- Outer face of a pool robot's wheel; hides the hub and takes knocks from pool edges. Datum: the outer face of the wheel's disc, z outward.
- ABS disc, 3 mm thick, with five 4.2 mm holes on a radius of 50 mm. Within a radius of 26 mm it is sunk by 14 mm round the hub. The cover is never taken off again.
- The tyre's lip leaves a radius of 89 mm free. The tyre's side lies at z 12.3 and should touch a wall first.
- In the middle a snap cap: neck 25.8 mm, head 31 mm with its underside at z 9, and 3.45 mm of grip under it. Through this opening a 15 mm washer and its screw are fitted.
- Water must fill and leave the space behind through flood holes in the disc, at a radius of 82 mm, and in its sunk middle, at 21.5 mm.
- 120,000 a year.

Since the cover stays on for good, I weld it to the disc, which makes ABS on ABS the natural choice, injection moulded. Flat feet on the flat disc would have nothing to start the melt, and the ultrasonic weld would be weak and uneven. So a pointed ridge, 0.4 mm high and 0.8 mm wide, runs along the middle of the feet of the ring and of the openings' walls. It melts in the weld and lets the feet down onto the disc.

Five pegs, 4.1 mm at the root and 3.9 mm at the tip, enter the holes and set its angle. The outer ring, 88.5 mm in radius, and the walls of five openings stand on the disc; only the walls' inner ends hang over its sunk middle. These walls are about 2 mm thick and take a knock straight into the wheel, so the face between them can stay thin, at 2.4 mm. The five swept spokes are there for looks.

The highest rim reaches z 10.5, which is 1.8 mm inside the tyre's side, so the tyre meets the wall first.

The middle has a 26 mm hole in a seat 3.4 mm thick, which the cap grips and the washer passes. A raised ring round the cap's head shields its edge. Nothing stands on the disc's flood holes, so the hollow fills and doesn't float the wheel.

The part in CadQuery (millimetres):

```python
"""Wheel cover. Five swept spokes between five rimmed openings; welded to the wheel's disc.
z = 0 is the wheel's inner face; the disc's outer face, the brief's datum, lies at z = 32."""

import math
import cadquery as cq


def polar(r, a):
    return r * math.cos(math.radians(a)), r * math.sin(math.radians(a))


WALL = 3
DRAFT = 1
FINE_DRAFT = 0.6  # pegs
SPOKES = 5
WHEEL_DISC = 29
COVER_FACE = 40
COVER_TOP = 42
COVER_T = 2.4
COVER_R = 88.5
WELD_RIDGE = 0.4  # height, and half the width, of the pointed ridge under the feet; it melts in the weld
LOOP = [(21, 11, 1), (69, 15.5, 1), (59, 41, 45), (36, 57, 9), (13.5, 36, 6), (11.5, 16, 1)]
LOOP_EYE = [(19.5, 17.4, 1), (61, 21.5, 1.5), (56.5, 39.5, 30), (36, 53.5, 7), (16, 35, 4), (14.3, 19, 1)]
SPOKE = [(17, 1), (44, 3, 30), (72, 6, 14), (81, -16), (83, 16), (70, 13.5), (17, 8.5)]
COVER_PEGS = [polar(50, 6 + 360 * k / SPOKES) for k in range(SPOKES)]
CAP_R, CAP_HOLE_R = 15.5, 13


def tan(a):
    return math.tan(math.radians(a))


def corners_of(points):
    """Each corner with its radius and the directions in and out."""
    at = [cq.Vector(p[0], p[1]) for p in points]
    return [(b, p[2] if len(p) > 2 else 0, (b - a).normalized(), (c - b).normalized())
            for p, a, b, c in zip(points, at[-1:] + at, at, at[1:] + at[:1])]


def inset(points, by):
    """The outline moved inward."""
    hand = math.copysign(1, sum(a[0] * b[1] - a[1] * b[0] for a, b in zip(points, points[1:] + points[:1])))
    moved = []
    for at, r, into, out in corners_of(points):
        at = at + cq.Vector(-into.y - out.y, into.x + out.x) * (hand * by / (1 + into.dot(out)))
        moved.append((at.x, at.y, r and max(r - by * hand * math.copysign(1, into.cross(out).z), 0.3)))
    return moved


def sketch(points, workplane):
    """A closed wire through corners (u, v) or (u, v, radius); radii shrink where a side is too short for them."""
    corners = corners_of(points)
    wanted = [r * math.tan(into.getAngle(out) / 2) for _, r, into, out in corners]
    share = [min(1, 0.96 * (corners[k][0] - corners[k - 1][0]).Length / max(wanted[k] + wanted[k - 1], 1e-9))
             for k in range(len(corners))]
    wire = workplane
    for k, (at, _, into, out) in enumerate(corners):
        reach = wanted[k] * min(share[k], share[(k + 1) % len(corners)])
        rounded = reach > 1e-3
        start = at - into * reach if rounded else at
        wire = wire.lineTo(start.x, start.y) if k else wire.moveTo(start.x, start.y)
        if rounded:
            middle = at + (out - into).normalized() * (reach * math.tan(into.getAngle(out) / 4))
            end = at + out * reach
            wire = wire.threePointArc((middle.x, middle.y), (end.x, end.y))
    return wire.close()


def pad(points, z, height, draft=DRAFT):
    """An outline drawn up from z (down, if height is negative); draft narrows it on the way."""
    first = sketch(points, cq.Workplane("XY", origin=(0, 0, z)))
    last = sketch(inset(points, abs(height) * tan(draft)), cq.Workplane("XY", origin=(0, 0, z + height)))
    return cq.Workplane(obj=cq.Solid.makeLoft([first.val(), last.val()], True))


def star(body, count=SPOKES):
    """Copies of a body, evenly spaced about the wheel's axis."""
    return cq.Workplane("XY").newObject(
        [body.val().rotate(cq.Vector(0, 0, 0), cq.Vector(0, 0, 1), 360 * k / count) for k in range(count)])


def pegs(places, z, d, height, draft=FINE_DRAFT):
    """Round pins that narrow from z on."""
    pin = cq.Solid.makeCone(d / 2, d / 2 - abs(height) * tan(draft), abs(height),
                            cq.Vector(0, 0, 0), cq.Vector(0, 0, math.copysign(1, height)))
    return cq.Workplane("XY", origin=(0, 0, z)).pushPoints(places).eachpoint(lambda loc: pin.moved(loc), True)


foot, under, r = WHEEL_DISC + WALL, COVER_FACE - COVER_T, COVER_R
profile = [
    (CAP_HOLE_R, under), (CAP_HOLE_R, COVER_FACE + 1), (CAP_R + 0.4, COVER_FACE + 1), (CAP_R + 0.6, COVER_TOP),
    (CAP_R + 2.2, COVER_TOP, 0.6), (CAP_R + 3.5, COVER_FACE),
    (r - 9, COVER_FACE, 2), (r - 6.5, COVER_TOP + 0.5, 1.5), (r - 4.4, COVER_TOP + 0.5, 0.6),
    (r - 3.5, COVER_TOP - 0.6), (r - 2.6, COVER_TOP + 0.5, 0.6), (r - 0.2, COVER_TOP + 0.5, 1),
    (r, foot), (r - 1.15 + WELD_RIDGE, foot), (r - 1.15, foot - WELD_RIDGE), (r - 1.15 - WELD_RIDGE, foot),
    (r - 2.3, foot), (r - 2.5, COVER_FACE - 0.6), (r - 6.5, COVER_FACE - 0.6), (r - 8, under),
]
cover = sketch(profile, cq.Workplane("XZ")).revolve(360, (0, 0, 0), (0, 1, 0))
cover = cover.union(star(pad(SPOKE, COVER_FACE - 0.5, 1.6, 25)))
cover = cover.union(star(pad(LOOP, COVER_FACE - 0.5, COVER_TOP - COVER_FACE + 0.5, 5)))
cover = cover.union(star(pad(inset(LOOP_EYE, -1.9), under + 0.5, foot - under - 0.5)))
cover = cover.cut(star(pad(LOOP_EYE, COVER_TOP + 0.1, foot - COVER_TOP - 0.2)))

# weld ridges under the openings' walls, whose middle runs 0.8 outside the eye; the slopes stop short of crossing, at a tip 0.08 wide
ridge = pad(inset(LOOP_EYE, -0.8 - WELD_RIDGE), foot, -WELD_RIDGE, 42).cut(
    pad(inset(LOOP_EYE, -0.8 + WELD_RIDGE), foot, -1.1 * WELD_RIDGE, -42))
cover = cover.union(star(ridge))
cover = cover.union(pegs(COVER_PEGS, under + 0.5, 4.1, WHEEL_DISC + 0.5 - under - 0.5))

result = cover
```
